- Holds a solenoid valve upright on a crate gripper's top plate.
- Top plate: aluminium, 12.7 thick, with two M6 threads 26 apart.
- Valve: 260 g, 150 long, 34 wide. Two M4 x 25 screws, 18 apart at its middle, pass through 21 of its body.
- Its two coil plugs stand 40 out from the mounting face, 58 from the middle.
- The valve's middle sits 108 above the plate, on the side toward the gripper's column. The M6 threads lie on that side too, 38 from the bracket's back.
- The gripper turns and stops hard; hoses tug at the valve.
- Splashes and dust. 500 a year.

An angle with one fold is enough: a foot on the plate and an upright behind the valve. It is laser-cut from S235, folded, tapped, tumbled and painted.

The valve's screws decide the thickness. They reach 4 mm past the valve's body, almost six turns of M4. Sheet of 4.76 mm takes all of that, so the valve needs no nuts behind. The same thickness keeps a tall upright stiff when the hoses tug.

The upright is 50 mm wide and 190 mm high. It backs the valve from 33 to 183 mm, so neither end sticks out where a crate could catch it. The foot is 52 mm long and carries its two 6.6 mm holes 38 mm from the back, well clear of the fold, whose inside radius equals the sheet's thickness.

The lower coil plug hangs over those screws. The bracket must therefore be screwed down before the valve goes on.

The model, in FreeCAD:

```python
"""Valve bracket."""

import math
import FreeCAD as App
import Part
from FreeCAD import Vector

CLEARANCE = {6: 6.6}
VALVE_BRACKET = (50, 52, 190)
VALVE_T = 4.76
FOOT_SCREWS, VALVE_SCREWS = ((13, 38), (-13, 38)), ((0, 9), (0, -9))
VALVE_M = 4
VALVE_Z = 108

(width, foot, height), t = VALVE_BRACKET, VALVE_T


def point(y, z):
    """A point of the side profile."""
    return Vector(-width / 2, y, z)


def bend(radius):
    """A quarter arc of the bend, from the foot to the upright."""
    c = 2 * t
    d = radius * math.sqrt(0.5)
    return Part.Arc(point(c, c - radius), point(c - d, c - d), point(c - radius, c)).toShape()


profile = Part.Wire([
    Part.makeLine(point(foot, 0), point(foot, t)),
    Part.makeLine(point(foot, t), point(2 * t, t)),
    bend(t),
    Part.makeLine(point(t, 2 * t), point(t, height)),
    Part.makeLine(point(t, height), point(0, height)),
    Part.makeLine(point(0, height), point(0, 2 * t)),
    bend(2 * t),
    Part.makeLine(point(2 * t, 0), point(foot, 0)),
])
bracket = Part.Face(profile).extrude(Vector(width, 0, 0))

holes = [Part.makeCylinder(CLEARANCE[6] / 2, t + 1, Vector(x, y, -0.5)) for x, y in FOOT_SCREWS]
holes += [
    Part.makeCylinder(VALVE_M / 2, t + 1, Vector(x, -0.5, VALVE_Z - y), Vector(0, 1, 0))
    for x, y in VALVE_SCREWS
]

result = bracket.cut(holes)
Part.show(result)
```
